- Backs up the end stop of a vertical ram and holds its two limit sensors. 40 a year.
- Datum: the front face of the slide's plate (depth 0) and the stop's mid-height (z 0).
- The stop is a horizontal lug, 25 thick and 59 wide, that projects 155 from the plate. Its free side edge butts against this part's inner face.
- Buffers sit on the lug at depth 115, their centres 37 from the inner face. The drive can push on them with 20 kN, up or down.
- Dogs on the ram pass 9 from the inner face, over depths 89 to 213.
- Sensors are M12 × 1 and 50 long, look straight at the dogs from 4 away, and must switch at z ±67.5. They need a lock nut on the outside.
- Oil mist and grinding dust.

Alone, the lug would fail: 20,000 × 115 / (59 × 25² / 6) = 374 MPa, above the yield of S355. A plate on edge beside it fixes that. At 200 high and 20 thick it has 20 × 200² / 6 = 133,000 mm³ at the slide, so even if it carries the full push the bending stress is 17 MPa. The push acts 37 + 10 = 47 beside the plate's middle and twists it too: 20,000 × 47 / (0.31 × 200 × 20²) = 38 MPa of shear, also far below yield.

The same plate is a good place for the sensors, because it already stands beside the dogs' path. Two M12 × 1 threads go through it at z ±67.5 and depth 160, just beyond the lug's end at 155 and within the dogs' width. Twenty millimetres of thread hold each sensor firmly. It looks out 5 mm past the inner face and is set and locked from outside.

The plate is 185 deep, which leaves 25 from the sensors' centres to the edge. It is laser cut from S355, tapped, and welded to slide and lug.

CAD program (OpenSCAD, mm):

```openscad
// Z stop web. The brief's depth 0 is x = 374 and its z 0 is y = 4790; the inner face is z = 20.

$fn = 96;

SENSOR = 12;
GUIDE_35_BLOCK_H = 55;
BED = 4;
GROUND = 24;  // thickness of the slide's plate, ground on both faces
LUG_T = 20;
BOOM_X = 275;
PAD_BAR = 16;  // the flats under the Y and Z rails and racks
PAD_T = PAD_BAR + BED;
OVERRUN = 15;  // from switch to buffer: Y and Z stop from 150 mm/s in 6 mm
CARRIAGE_X = BOOM_X + PAD_T + GUIDE_35_BLOCK_H;
CARRIAGE_FACE = CARRIAGE_X + GROUND;
BUFFER = [40, 40, 8];
STOP_T = 25;
STOP_Z = 4790;
STOP_REACH = STOP_T / 2 + BUFFER[1];
SWITCH_REACH = STOP_REACH + OVERRUN;
RAM_FACE = CARRIAGE_FACE + GUIDE_35_BLOCK_H + PAD_T;
eps = 0.01;

module block(x0, x1, y0, y1, z0, z1) {
    translate([x0, y0, z0])
        cube([x1 - x0, y1 - y0, z1 - z0]);
}

module holes(d, points, depth) {
    for (p = points)
        translate([p[0], p[1], -eps])
            cylinder(d = d, h = depth + 2 * eps);
}

Z_SENSORS = [for (y = [STOP_Z - SWITCH_REACH, STOP_Z + SWITCH_REACH]) [RAM_FACE + 85, y]];

difference() {
    block(CARRIAGE_FACE, RAM_FACE + 110, STOP_Z - 100, STOP_Z + 100, 0, LUG_T);
    holes(SENSOR, Z_SENSORS, LUG_T);
}
```
